A ramp on each side of the breaker truck opens the safety shutters of our 12 kV panel by pushing rollers on four levers. The ramp runs well inboard of the levers, so each roller needs a carrier.

Measure from the lever's inboard face. The lever is 4.76 mm thick and has a 9 mm hole, 75 mm from its pivot. The ramp is 12.7 thick, with its near face at 29.3. The roller is a bought KR19 cam follower: 19 mm in diameter, running from 1 to 12 mm beyond its seat, on an M8 stud 20 long whose first 10 are plain. At least 9 mm of its width must run on the ramp. The next lever's roller lies parallel, 28 mm away.

The hardest-worked levers also stretch a return spring: with the shutter open it pulls with 185 N, 110 mm from the pivot. Indoor use. We need 2000 a year.

The carrier has to hold a roller about 30 mm off a thin lever without working loose. It is turned from free-cutting steel bar and zinc plated, since every surface is round.

- **Length:** the body is 27 long. With the follower seated, the roller runs from 28 to 39 and covers 9.7 of the ramp, while the post ends 2.3 short of the ramp's face.
- **Foot:** with the shutter open the load is 185 × 110 / 75 ≈ 270 N, acting 34 from the lever, or 9 N m. The 16 mm body forms a shoulder that takes this moment against the lever, so the M8 stud mainly clamps. The stud is 16 long: 4.76 for the lever, the rest for a lock nut.
- **Outer end:** the hole for the follower's stud is 21 deep, 1 more than the stud, so that the follower can seat on the end face. Its first 11 are bored out to 8.1, since the plain part of the stud, 8 in diameter, can't enter an M8 thread. In a hole threaded from its mouth, the roller would stop 10 too far out and cover only 4 of the ramp. The bore leaves the stud 9 of thread. The core hole stops 3.5 before the shoulder.
- **Diameter:** at 16, neighbouring posts stay 12 apart.

CAD program (OpenSCAD, mm):

```openscad
// Roller post. It stands on the lever (z = 0) and carries the cam follower out to the ramp.

$fn = 96;

THREAD = 8;
PITCH = 1.25;
CORE = 6.8;
POST_RADIUS = 8;
ROLLER_POST = 27;
FOLLOWER_STUD = 20;
FOLLOWER_SHANK = 10;  // plain part of the stud
SHANK_BORE = 8.1;
LEVER_STUD = 16;
eps = 0.01;

// A blind thread of this depth, down from z = 0, with two pitches of core hole under it.
module tapped(depth, d) {
    translate([0, 0, -depth])
        cylinder(d = d, h = depth + eps);
    translate([0, 0, -depth - 2 * PITCH])
        cylinder(d = CORE, h = depth + 2 * PITCH + eps);
}

// The profile of a threaded end, from the axis at its chamfered tip to its shoulder at z = 0.
function stud_profile(d, length) = [
    [0, -length],
    [d / 2 - 0.7 * PITCH, -length],
    [d / 2, -length + 0.7 * PITCH],
    [d / 2, 0]
];

difference() {
    rotate_extrude()
        polygon(concat(
            stud_profile(THREAD, LEVER_STUD),
            [[POST_RADIUS, 0], [POST_RADIUS, ROLLER_POST], [0, ROLLER_POST]]
        ));
    translate([0, 0, ROLLER_POST])
        tapped(FOLLOWER_STUD + 1, THREAD);
    // The stud's plain part can't enter a thread, so the mouth is bored out.
    translate([0, 0, ROLLER_POST - FOLLOWER_SHANK - 1])
        cylinder(d = SHANK_BORE, h = FOLLOWER_SHANK + 1 + eps);
}
```
